This is the upper front skin of a small one-seat aircraft, 12 a year. It runs from a nose cap at y = 170 mm to the next shell at y = 1,840, measured from the nose, and meets a lower shell at the waist, z = 0. That shell is screwed to twelve tabs glued inside this skin, six a side. Its outside is half an ellipse at each station: half width and height are 158 and 143 mm at y = 200, 338 and 297 at y = 800, and about 454 and 402 at y = 1,840.

A canopy sill frame rests on its upper edge. The frame's underside is level at z = 81 from y = 384 aft, and ahead of that it curves up to a 33° slope. Bulkheads support the skin at y = 880, 1,385 and 1,840. A canopy latch with a 28 mm round boss passes through each side. It is held by a plywood rail inside the skin: its axis crosses the rail's middle at x = ±409.5, y = 1,500, z = 45, and leans 3.5° toward the nose on its way out. The skin sees rain and air at up to 320 km/h.

The skin has to be smooth, light and cheap to tool for twelve pieces a year. I form it from 5 mm ABS sheet over a single former and trim it on a router. The skin is about 1.5 times as long round each section as the section is wide, so the sheet thins to some 3.4 mm on average; a 3 mm sheet would end near 2 mm. Laid straight over the former, it would stay thick on the crown, most of which is cut away, and end far thinner near the waist, in the side strips that are kept. So the hot sheet is first blown up into a dome, which stretches it evenly, and the former then rises into it. The strips still come out somewhat thinner than the average. The wall is drawn 3 mm thick, and if the first pull leaves clearly less than that in the side strips, the sheet goes up to 6 mm. Each section is widest at the waist, so the half shell lifts straight off the former.

The cut follows the underside of the sill frame with 0.1 mm left for adhesive. What remains is a side strip about 81 mm high along the cockpit, closing into a short deck across the nose. That strip would be floppy alone, but the three bulkheads and the sill frame hold it.

The edges at the waist and at y = 1,840 stop 0.09 mm short of the joint, so two neighbouring shells leave a 0.18 mm line. The latch holes are 29 mm, which leaves 0.5 mm all round the boss. They are routed along the latch axis after forming.

The part in CadQuery (millimetres):

```python
"""Upper fore shell."""

import cadquery as cq
from math import asin, cos, degrees, hypot, radians, sin, sqrt, tan

LENGTH = 4200
BOND, BUTT = 0.1, 0.18  # bond lines under the shells and between their edges
HULL = [(0, 0, 0, 0), (60, 82, 68, 52), (200, 158, 143, 98), (400, 230, 208, 142), (800, 338, 297, 204),
        (1300, 420, 370, 250), (1900, 455, 403, 275), (2400, 441, 388, 263), (2900, 368, 322, 213),
        (3300, 260, 232, 153), (3750, 136, 120, 85), (LENGTH, 22, 20, 18)]
SKIN = 3
NOSE_SEAM = 170
MID_SEAM = 1840
SILL, SILL_RISE = 85, 33
FRONT_KNEE, FRONT_KNEE_R = 325, 200
REAR_KNEE, REAR_KNEE_R = 2140, 900
SILL_START = FRONT_KNEE + FRONT_KNEE_R * tan(radians(SILL_RISE / 2))
SILL_END = REAR_KNEE - REAR_KNEE_R * tan(radians(SILL_RISE / 2))
SILL_FRAME = (-4, 3, 0, 25)
SHELL_EDGE = SILL_FRAME[0] - BOND
LATCH_Y = 1500
LATCH_Z = 45
RAIL_X = 409.5
RAIL_SLANT = 3.5
LATCH_HOLE = 29


def bore(start, way, d, depth):
    return cq.Workplane(cq.Plane(origin=start, xDir=(0, 0, 1), normal=way)).circle(d / 2).extrude(depth)


def hull_curves():
    """Natural cubic splines through the hull's rows, over the root of the station, which rounds the nose."""
    knots = [sqrt(row[0]) for row in HULL]
    step = [b - a for a, b in zip(knots, knots[1:])]
    curves = []
    for column in (1, 2, 3):
        value, bend = [row[column] for row in HULL], [0.0] * len(HULL)
        for _ in range(40):
            for i in range(1, len(HULL) - 1):
                turn = (value[i + 1] - value[i]) / step[i] - (value[i] - value[i - 1]) / step[i - 1]
                bend[i] = (6 * turn - step[i - 1] * bend[i - 1] - step[i] * bend[i + 1]) / (2 * (step[i - 1] + step[i]))
        curves.append((value, bend))
    return knots, curves


def girth(y, wall=0.0):
    """Half width, height and depth of the hull at a station, that far inside its skin."""
    if wall:
        return [v - wall * hypot(1, (q - p) / 0.2) for v, p, q in zip(girth(y), girth(y - 0.1), girth(y + 0.1))]
    knots, curves = hull_curves()
    i = min(sum(k <= sqrt(y) for k in knots), len(knots) - 1) - 1
    step = knots[i + 1] - knots[i]
    t = (sqrt(y) - knots[i]) / step
    return [(1 - t) * v[i] + t * v[i + 1] + step**2 / 6 * (((1 - t) ** 3 - 1 + t) * m[i] + (t**3 - t) * m[i + 1]) for v, m in curves]


def stations(y0, y1):
    count = max(6, round((sqrt(y1) - sqrt(y0)) / 1.6))
    return [(sqrt(y0) + (sqrt(y1) - sqrt(y0)) * k / count) ** 2 for k in range(count + 1)]


def arch(y, half, high, start=0.0):
    """Half an ellipse across the hull, above the waist, from that far off the waist."""
    lost = degrees(asin(start / high))
    return cq.Edge.makeEllipse(
        half, high, pnt=cq.Vector(0, y, 0), dir=cq.Vector(0, -1, 0), xdir=cq.Vector(1, 0, 0), angle1=lost, angle2=180 - lost
    )


def half_shell(y0, y1, wall=SKIN, start=BUTT / 2):
    """The skin between two stations, above the waist."""
    sections = []
    for y in stations(y0, y1):
        outer, inner = (arch(y, g[0], g[1], start) for g in (girth(y), girth(y, wall)))
        sections.append(cq.Wire.assembleEdges([
            outer,
            cq.Edge.makeLine(outer.endPoint(), inner.endPoint()),
            inner,
            cq.Edge.makeLine(inner.startPoint(), outer.startPoint()),
        ]))
    return cq.Workplane(obj=cq.Solid.makeLoft(sections))


def sill(along, offset=0.0):
    """Station and height of a point on a line offset from the sill."""
    way, knee, radius = (-1, SILL_START, FRONT_KNEE_R) if along < SILL_START else (1, SILL_END, REAR_KNEE_R)
    past = way * (along - knee)
    if past <= 0:
        return along, SILL + offset
    arm = radius - offset
    turn = min(past / arm, radians(SILL_RISE))
    run = past - turn * arm
    return knee + way * (arm * sin(turn) + run * cos(turn)), SILL + radius - arm * cos(turn) + run * sin(turn)


def knee_lengths(offset):
    return [(radius - offset) * radians(SILL_RISE) for radius in (FRONT_KNEE_R, REAR_KNEE_R)]


def above_sill(offset):
    """All that lies above a line offset from the sill."""
    front, rear = knee_lengths(offset)
    p = [sill(s, offset) for s in (100, SILL_START - front, SILL_START - front / 2, SILL_START, SILL_END, SILL_END + rear / 2, SILL_END + rear, 2800)]
    return (
        cq.Workplane("YZ")
        .moveTo(*p[1])
        .threePointArc(p[2], p[3])
        .lineTo(*p[4])
        .threePointArc(p[5], p[6])
        .lineTo(*p[7])
        .lineTo(p[0][0], p[7][1])
        .lineTo(*p[0])
        .close()
        .extrude(600, both=True)
    )


def outward(side):
    return side * cos(radians(RAIL_SLANT)), -sin(radians(RAIL_SLANT)), 0


shell = half_shell(NOSE_SEAM + BOND, MID_SEAM - BUTT / 2).cut(above_sill(SHELL_EDGE))
for side in (-1, 1):
    shell = shell.cut(bore((side * RAIL_X, LATCH_Y, LATCH_Z), outward(side), LATCH_HOLE, 40))

result = shell
```
